- Job: one of two fixed columns of a pallet stacker's lifting mast. A moving column runs up and down beside it on rollers.
- Sideways datum: the moving column's outer face. Rollers 88.4 mm in diameter occupy 3 to 25 mm from it, and side pads need a running face at 26.8 mm. A lift cylinder begins at 41.5 mm.
- Height datum: the chassis floor on which this column stands. Roller centres travel between 69 and 1,699 mm. A cross plate comes down to 1,799 mm.
- Loads: each roller presses fore or aft with up to 8.6 kN; the column bends fore and aft with 3.75 kN·m.
- Indoor use.
- 200 a year.

The rollers need a track on both sides and the pads one at the back, so a channel serves all three. I saw it from S355 mast channel, 114.3 mm deep with 12.7 mm walls. Inside, 88.9 mm leaves the roller 0.5 mm of play.

The web fills 26.8 to 39.5 mm from the datum and clears the cylinder by 2 mm. The flanges are 34.9 mm deep overall, so they cover nearly all of the roller's face and end 4.6 mm short of the moving column.

A roller presses 12.8 mm out from the web. If 45 mm of flange shares 8.6 kN, the stress is 110,000 / (45 × 12.7² / 6) = 91 MPa. In bending the section has 53,300 mm³, which gives 70 MPa.

At 1,769 mm long, it reaches 26 mm past the top of the highest roller and stays 30 mm under the cross plate.

CAD program (CadQuery, mm):

```python
"""Outer upright. y = 0 is the web's outer face, 39.5 mm from the moving column, and +y points toward that column; z = 0 is the chassis floor."""

import cadquery as cq

T13 = 12.7
LEG_Z = 25
LEG_H = 53
CHANNEL_WALL = 12.7
OUTER_DEPTH = 114.3
OUTER_FLANGE = 34.925
OUTER_TOP = 1860
FLOOR_Z = LEG_Z + LEG_H
FLOOR_TOP = FLOOR_Z + T13


def channel(depth, flange):
    """A channel's section: its back on the x axis, open toward +y."""
    outer = depth / 2
    inner = outer - CHANNEL_WALL
    return cq.Workplane("XY").polyline(
        [
            (-outer, 0),
            (outer, 0),
            (outer, flange),
            (inner, flange),
            (inner, CHANNEL_WALL),
            (-inner, CHANNEL_WALL),
            (-inner, flange),
            (-outer, flange),
        ]
    ).close()


upright = channel(OUTER_DEPTH, OUTER_FLANGE).extrude(OUTER_TOP - FLOOR_TOP)

result = upright
```
